A racing quadcopter needs a 5 x 5 inch propeller that lifts when it turns anticlockwise from above. Two go on each craft, 6,000 a year before spares.

It slides on a 5 mm shaft and rests on a flat seat 11.6 mm across. Measured up from that seat, the shaft's M5 thread runs from 6 to 16 mm. The flanged lock nut is 7.1 mm high, its flange 11.8 mm across, and its whole height must be on the thread. The next rotor's axis is 131 mm away, with the same size of propeller.

At full throttle it makes 13 N of lift at 28,000 rpm and takes about 0.17 N m, all through the nut's clamp. It will hit gates, branches and the ground, and should bend before it shatters.

Twisted blades in thousands mean injection moulding, and the knocks decide for polycarbonate, which is tough and gives before it breaks.

Three blades sweep 127 mm, leaving 4 mm to the neighbour's disc. From 38 mm radius outward their pitch is close to 5 inches. The chord is widest at about 22 mm radius, at 16.6 mm. Thickness, measured parallel to the shaft, falls from 2.3 mm at 15 mm radius (2.1 mm square to the blade) to 1.1 mm at the tip, so most material is where bending is greatest. The roots flare into the hub, and the trailing edge is 0.5 mm.

The hub is 13 mm across and 7.5 mm high, which puts the nut wholly on the thread. Three curved pockets, 5 mm deep, thin its walls to about 1.3 mm so that it cools evenly. They lie under the nut's flange. Hub and pockets have 0.6 degrees of draft. A 4.8 mm pin in the mould cores the bore and leaves about 1.45 mm of wall between it and the pockets; without the pin the middle would be a solid 7.7 mm across, slow to cool and apt to hold voids. The bore is reamed to 5.1 mm after moulding, for a true fit on the shaft.

The model, in build123d:

```python
"""Propeller CCW."""

from math import sqrt
from build123d import *

HUB_D, HUB_H, HUB_BORE, HUB_DRAFT, BLADES = 13, 7.5, 5.1, 0.6, 3
POCKET_R, POCKET_W, POCKET_H, POCKET_ARC = 4.5, 1.3, 5, 60  # coring under the nut
BLADE = [(3.5, 4.6, 5.2, -5.2, 2.9, 4.8), (6.5, 3.8, 5.9, -5.3, 2.6, 3.9), (9, 4.1, 6.7, -6.0, 2.2, 3.0), (15, 5.6, 8.1, -7.6, 1.2, 2.3),
         (22, 6.8, 8.7, -7.8, 0.8, 2.0), (30, 7.2, 8.5, -6.8, 0.9, 1.8), (38, 6.8, 7.8, -5.6, 1.4, 1.7), (46, 5.9, 7.0, -4.7, 2.1, 1.5),
         (53, 4.8, 6.1, -4.3, 2.5, 1.4), (58, 3.3, 5.3, -4.2, 2.7, 1.3), (61.5, 0.8, 4.4, -4.2, 2.9, 1.2), (63.3, -2.2, 3.6, -4.2, 3.0, 1.1)]
CAMBER, TAIL_LAND = 0.04, 0.5
AEROFOIL = [(0.02, 0.45), (0.08, 0.78), (0.3, 1), (0.65, 0.87), (0.85, 0.55), (1, 0)]  # behind the round nose: share of the chord, share of the thickness


def mean_line(row, hand, share):
    """The point of a blade's mean line at a share of the chord from the leading edge."""
    r, y0, z0, y1, z1, _ = row
    return Vector(r, hand * (y0 + (y1 - y0) * share), z0 + (z1 - z0) * share + 4 * CAMBER * (y0 - y1) * share * (1 - share))


def blade_section(row, hand):
    """One curve from the trailing edge over the back, round the nose and along the face."""
    stations = [(side, share, full) for side in (1, -1) for share, full in AEROFOIL[::-side]]
    stations.insert(len(AEROFOIL), (0, 0, 0))
    skin = [mean_line(row, hand, share) + (0, 0, side * (full * row[5] + (1 - full) * share * TAIL_LAND) / 2) for side, share, full in stations]
    return Face(Wire([Edge.make_spline(skin, parameters=[-side * sqrt(share) for side, share, _ in stations]), Edge.make_line(skin[-1], skin[0])]))


def propeller_blank(hand):
    """5 x 5 inch, three blades, before the hub is bored; hand 1 lifts when it turns anticlockwise from above."""
    sections = [blade_section(row, hand) for row in BLADE]
    with BuildPart() as blade:
        loft(sections)
    with BuildPart(mode=Mode.PRIVATE) as part:
        with BuildSketch():
            Circle(HUB_D / 2)
        extrude(amount=HUB_H, taper=HUB_DRAFT)
        with PolarLocations(0, BLADES):
            add(blade.part)
        with BuildSketch(Plane.XY.offset(HUB_H)):
            for k in range(BLADES):
                with BuildLine(mode=Mode.PRIVATE):
                    arc = CenterArc((0, 0), POCKET_R, (k + 0.5) * 360 / BLADES - POCKET_ARC / 2, POCKET_ARC)
                SlotArc(arc, POCKET_W)
        extrude(amount=-POCKET_H, taper=HUB_DRAFT, mode=Mode.SUBTRACT)
    return part.part


hand = 1

blank = propeller_blank(hand)
with BuildPart() as part:
    add(blank)
    Hole(HUB_BORE / 2)

result = part.part
```
